This piece joins a robot joint's reducer to the next link and passes 330 Nm at peak, or 415 Nm when the brake slips; 8,000 are needed a year. Measured inward from the seam's plane, the reducer's output ring starts at 12 mm, with an 84 mm pilot bore and sixteen M5 threads on a 100 mm circle, and a 47 x 7 mm ball bearing ends at 13.5 mm with a 2 mm wave washer before it. The next link has 24 V-shaped pockets with 30° flanks, one of them deeper, inside a 125 mm ridge that a V clamp grips together with this piece's own, and a 2.8 mm pin hole at 56.5 mm radius; a cable tube's flange is centred in the middle and held by three M2.5 screws and a 2.5 mm dowel on a 54 mm circle.

All seats but the teeth are round and must be concentric, so it is turned from 6061 bar in few set-ups, then milled, drilled and anodised.

Sixteen M5 screws hold it by friction: 16 x 6 kN x 0.15 x 50 mm = 720 Nm, against 415 Nm. Their heads are sunk to 5.5 mm, which leaves 6.5 mm of metal under each.

The rim carries a 125 mm ridge with a 30° flank for the clamp, and 24 teeth 4.5 mm long. The land between the teeth is set back 0.2 mm, so the seam seats on the flanks without play. The key tooth stands clear in its pocket and only marks the position. A 2.5 mm pin seat makes sure of it.

A spigot 1.5 mm long centres the flange in the reducer. The bearing's pocket is 9 mm deep, for the bearing and its washer. The middle bore of 28.4 mm centres the cable tube's flange.

The part in FreeCAD (millimetres):

```python
"""Large output flange."""

import math
import FreeCAD as App
import Part
from FreeCAD import Vector

FLANK = math.tan(math.radians(30))  # ridges, clamps and teeth
RIDGE_TIP, RIDGE_HEIGHT = 2.8, 3.5
TOOTH_HEIGHT, TOOTH_LENGTH, POCKET_DEPTH, KEY_POCKET_DEPTH = 1.2, 4.5, 1.6, 2.2
KEY_TOOTH_DEPTH = KEY_POCKET_DEPTH - 0.3  # the key stands clear in its pocket, so that only the like teeth bear
LAND_RELIEF = 0.2  # between the teeth, so that a seam seats on their flanks without play
SEAM_PIN = (2.5, 10)  # stands half out of a clamped seam, so that the seam goes together in one position only
SLIP = 0.02
PILOT = 1.5
TUBE_FLANGE = 2
TUBE_SCREW = (2.5, 6)
TUBE_DOWEL = (2.5, 6)
WAVE_WASHER = 2
RING_SCREWS = 16

# Heights run from the output seam's plane inward, toward the reducer.
r, teeth, flange = 75, 24, 12
flex_r = 41
ring_screw, ring_screw_r = (5, 16), 50
bearing = (35, 47, 7)
tube = (25.4, 1.6)

ridge_r, throat_r = r - 12.5, r - 21
neck_r = ridge_r - RIDGE_HEIGHT
bearing_r, bearing_w = bearing[1] / 2, bearing[2]
pilot_r = flex_r + 1
tube_r = tube[0] / 2
tube_screw_r = bearing_r + 3.5
dish = LAND_RELIEF
front_bearing = flange + PILOT - bearing_w
tube_hub_r = round(tube_r + 1.5, 1)


def broken(points):
    """An outline in which each (r, z, c) is a corner chamfered by c."""
    outline = []
    for before, (r, z, *chamfer), after in zip(points[-1:] + points[:-1], points, points[1:] + points[:1]):
        if chamfer:
            for other in (before, after):
                share = chamfer[0] / math.dist((r, z), other[:2])
                outline.append((r + (other[0] - r) * share, z + (other[1] - z) * share))
        else:
            outline.append((r, z))
    return outline


def turned(points):
    corners = [Vector(r, 0, z) for r, z in broken(points)]
    face = Part.Face(Part.makePolygon(corners + corners[:1]))
    return face.revolve(Vector(0, 0, 0), Vector(0, 0, 1), 360)


def ring(inner, outer, start, end):
    return turned([(inner, start), (outer, start), (outer, end), (inner, end)])


def circle_of(r, z, count, start=0):
    """Places on a bolt circle."""
    angles = [math.radians(start + 360 * k / count) for k in range(count)]
    return [Vector(r * math.cos(a), r * math.sin(a), z) for a in angles]


PITCH = {2.5: 0.45}
CLEARANCE = {5: 5.5}
CAP_HEAD = {5: 8.5}
DRILL_POINT = 0.18  # of the diameter, at 140 degrees


def counterbored(places, d, depth, head_depth):
    hole_r, head_r = CLEARANCE[d] / 2, (CAP_HEAD[d] + 0.5) / 2
    tool = turned([(0, -0.1), (head_r, -0.1), (head_r, head_depth), (hole_r, head_depth),
                   (hole_r, depth + 1), (0, depth + 1)])
    return [tool.translated(place) for place in places]


def blind(places, d, depth, pilot, deep):
    """A thread or a reamed seat, with the drilled hole under it."""
    tool = turned([(0, -0.1), (d / 2, -0.1), (d / 2, depth), (pilot / 2, depth),
                   (pilot / 2, deep), (0, deep + DRILL_POINT * pilot)])
    return [tool.translated(place) for place in places]


def tapped(places, d, engaged):
    depth = engaged + 2 * PITCH[d]
    return blind(places, d, depth, d - PITCH[d], depth + 2 * PITCH[d])


def reamed(places, d, depth):
    return blind(places, d, depth, d - 0.2, depth + 1)


def vees():
    """The V of each tooth of a clamped seam. The first is larger, and marks the joint's zero."""
    solids = []
    x, top = throat_r - 1, 2 * LAND_RELIEF
    for k in range(teeth):
        depth = POCKET_DEPTH if k else KEY_TOOTH_DEPTH
        half = (depth + top) / FLANK
        outline = Part.makePolygon([Vector(x, 0, -depth), Vector(x, half, top), Vector(x, -half, top), Vector(x, 0, -depth)])
        vee = Part.Face(outline).extrude(Vector(ridge_r - throat_r + 3, 0, 0))
        solids.append(vee.rotated(Vector(0, 0, 0), Vector(0, 0, 1), 360 * k / teeth))
    return solids


def tooth_gaps():
    return ring(ridge_r - TOOTH_LENGTH - 0.2, ridge_r + 1, -TOOTH_HEIGHT - 1, LAND_RELIEF).cut(vees())


def flange_outline():
    back, seat, root = flange + PILOT, front_bearing - WAVE_WASHER, ridge_r - TOOTH_LENGTH
    return [(tube_hub_r, dish, 0.3), (root, LAND_RELIEF), (root, -TOOTH_HEIGHT), (ridge_r, -TOOTH_HEIGHT),
            (ridge_r, RIDGE_TIP), (neck_r, RIDGE_TIP + RIDGE_HEIGHT * FLANK),
            (neck_r, flange, 0.4), (pilot_r - SLIP, flange), (pilot_r - SLIP, back, 0.3),
            (bearing_r, back, 0.4), (bearing_r, seat), (tube_hub_r, seat)]


def flange_holes():
    seat = ring_screw[0] + 0.5
    return [*counterbored(circle_of(ring_screw_r, dish, RING_SCREWS), ring_screw[0], flange - dish, seat - dish),
            *tapped(circle_of(tube_screw_r, dish, 3), TUBE_SCREW[0], TUBE_SCREW[1] - TUBE_FLANGE),
            *reamed(circle_of(tube_screw_r, dish, 1, 180), TUBE_DOWEL[0] - 0.02, TUBE_DOWEL[1] - TUBE_FLANGE),
            *reamed(circle_of((throat_r + neck_r) / 2, LAND_RELIEF, 1, 180 / teeth), SEAM_PIN[0] - 0.02, SEAM_PIN[1] / 2)]


part = turned(flange_outline())
part = part.cut(tooth_gaps()).removeSplitter()
part = part.cut(flange_holes())

result = part.removeSplitter()
Part.show(result)
```
